- One of two upright rods that guide the slide carrying a band saw's upper wheel.
- Datum: upper face of the lower lug. The upper lug's underside is 281 mm above it, give or take welding error; a shim ring of about 1 mm is picked to fill the gap.
- Lugs: 9.5 mm thick, each with a 9 mm hole on the rod's axis.
- Slide: two PTFE-lined bushes, bore 16 mm, centred 158 and 233 mm up when the band is tight. It moves 16 mm down, and up to 7 mm up if the band breaks.
- Load: 576 N sideways at each bush, in opposite directions.
- Wet bone dust, no regular oiling.
- 400 a year.

The bushes ask for a smooth, rust-free surface, so the rod is cold-drawn 304, ground to 15.94 mm. That leaves 0.06 mm of play in a 16 mm bore.

The two bush forces form a couple, which the lugs hold with 576 x 75/280 = 154 N at each end. The bending moment is greatest at the lower bush: 154 x 158 = 24.4 N·m, or 61 MPa in this section. Cold-drawn bar yields at about 350 MPa.

The rod is 280 mm long, 1 mm short of the gap. A thicker or thinner shim makes up for welding error, but lugs less than 280 mm apart won't take the rod. Each end has an M8 thread, 15 mm deep, for a screw through the lug. The outside stays one plain diameter from chamfer to chamfer. It can be ground in one pass, and the slide goes on from either end. With only 0.03 mm of clearance all round, a sharp end would shave the bushes' PTFE lining on the way in. So each end has a 1 mm chamfer, polished smooth after grinding where it meets the ground surface. That leaves a flat 13.94 mm across, enough to bear on the shim and on the lug around its 9 mm hole.

The model, in CadQuery:

```python
"""Slide rod."""

import cadquery as cq

PITCH = {4: 0.7, 5: 0.8, 6: 1, 8: 1.25, 10: 1.5, 12: 1.75, 16: 1.5}  # M16 is a cable gland's fine thread
SLIDE_ROD_D = 16
SLIDE_ROD_L = 280
ROD_PLAY = 0.06
ROD_LEAD = 1  # spares the bushes' PTFE lining; polish its outer corner after grinding


def tap(body, face, d, depth):
    """A blind thread with the rest of its pilot hole."""
    pilot = round(d - PITCH[d] + 0.01, 1)
    return body.faces(face).workplane().cboreHole(pilot, d, depth, depth + 3 * PITCH[d])


rod = cq.Workplane("XY").circle((SLIDE_ROD_D - ROD_PLAY) / 2).extrude(SLIDE_ROD_L)
rod = rod.edges("%CIRCLE").chamfer(ROD_LEAD)
rod = tap(rod, ">Z", 8, 15)
rod = tap(rod, "<Z", 8, 15)

result = rod
```
